Design the washer that keeps a pinion on the end of a motor shaft.

- The shaft is Ø32, with an M10 thread 25 mm deep in its end. The pinion's face stands 0.5 mm beyond the shaft end. Its bore is Ø32 with a 0.5 mm chamfer, and its tooth roots lie on Ø48.75.
- An M10 × 25 socket screw, head Ø16, pulls the washer on with 10 kN. At least 18 mm of its thread must engage.
- The mating wheel's teeth come within 25 mm of the shaft axis, starting 0.5 mm behind the pinion's face. The washer must not reach under them.
- Straight teeth, so no axial working load. Oil bath, 4,500 rpm.
- One per machine, 400 a year.

The washer has to bridge the shaft end and press on the pinion alone. At Ø44 it bears on a ring from 33 to 43 mm, inside the tooth roots and 3 mm short of the wheel's teeth.

It is 8 mm thick at the rim for stiffness. A counterbore of Ø18 leaves a 4 mm web under the screw head. With the 0.5 mm gap to the shaft, 25 − 4 − 0.5 = 20.5 mm of thread engage; a plain 8 mm washer would leave 16.5. At 10 kN the web shears with 10,000 / (π × 16 × 4) = 50 MPa, which free-cutting steel bears easily.

The shape is fully round, so it is turned and counterbored from bar in one go, with both outer edges chamfered, then tumbled and zinc-plated.

The part in CadQuery (millimetres):

```python
"""A1 shaft washer."""

import cadquery as cq

CLEAR = {3: 3.4, 4: 4.5, 5: 5.5, 6: 6.6, 8: 9, 10: 11, 12: 13.5, 16: 17.5, 20: 22, 24: 26}
HEAD = {3: 5.5, 4: 7, 5: 8.5, 6: 10, 8: 13, 10: 16, 12: 18, 16: 24, 20: 30}
END_SCREW = 10
SHAFT_WASHER = 8
WASHER_WEB = 4


def shaft_washer(d, screw_d):
    bore, recess = CLEAR[screw_d], HEAD[screw_d] + 2
    return (
        cq.Workplane("XY")
        .circle(d / 2)
        .extrude(SHAFT_WASHER)
        .edges("%CIRCLE")
        .chamfer(0.5)
        .faces(">Z")
        .workplane()
        .cboreHole(bore, recess, SHAFT_WASHER - WASHER_WEB)
    )


result = shaft_washer(44, END_SCREW)
```
